Some customers fit a small camera in the drone's nose, and this bracket is there for it from the start.

Datum: a point on the frame's upright nose wall, midway between two pilots for 2.9 mm tapping screws, 12 mm above and below it. The camera is 28 mm wide. It hangs between two M3 screws on a level axis 11 mm in front of the wall, so that its tilt can be set. A cable hole of 12 mm diameter lies 33.5 mm to one side and must stay free. The nose panel's inner face is about 33 mm in front of the wall, and the opening behind it is 64 mm wide.

The camera weighs little; vibration is the main load. Some damp gets in. 3,000 a year.

A U-shaped bracket holds the camera from both sides and leaves its tilt free. At 3,000 a year, laser-cut sheet with two bends needs no tool of its own. Aluminium 5052-H32 bends well, and anodising deals with the damp.

The sheet is 1.5 mm thick with 2 mm inside bend radii. The U is 34 mm wide outside, so 31 mm inside leaves 1.5 mm on each side of the camera for washers. It ends 17 mm from the centre, well clear of the cable hole.

The cheeks are 36 mm high, which stiffens them against vibration, and reach 17 mm forward. That leaves 4.3 mm of metal in front of the 3.4 mm pivot holes and stays well behind the nose panel. Their free corners are rounded to 3 mm for the fitter's fingers.

Two 3.2 mm holes, 24 mm apart, take the wall screws.

The part in CadQuery (millimetres):

```python
"""Camera plate, drawn lying on its back: the origin is the datum, z points forward from the wall, and the plate's height runs along y."""

import cadquery as cq

CLEAR = {3: 3.4, 4: 4.5, 5: 5.5}
TAPPING_CLEAR = 3.2
CAMERA_SCREW_Z = (-2, 22)
CAMERA_BRACKET = dict(width=34, height=36, reach=17, thick=1.5, radius=2, pivot=11, corner=3)  # takes a 28 mm camera

w, h, reach, t, r, pivot, corner = CAMERA_BRACKET.values()
channel = (
    cq.Workplane("XY", origin=(0, 0, t))
    .box(w - 2 * t, h, reach - t, centered=(True, True, False))
    .edges("|Y and <Z")
    .fillet(r)
)
plate = (
    cq.Workplane("XY")
    .box(w, h, reach, centered=(True, True, False))
    .edges("|Y and <Z")
    .fillet(r + t)
    .cut(channel)
    .edges("|X and >Z")
    .fillet(corner)
)
pitch = CAMERA_SCREW_Z[1] - CAMERA_SCREW_Z[0]
plate = plate.cut(
    cq.Workplane("XY")
    .pushPoints([(0, k * pitch / 2) for k in (-1, 1)])
    .circle(TAPPING_CLEAR / 2)
    .extrude(t)
)
plate = plate.cut(cq.Workplane("YZ").center(0, pivot).circle(CLEAR[3] / 2).extrude(w, both=True))

result = plate
```
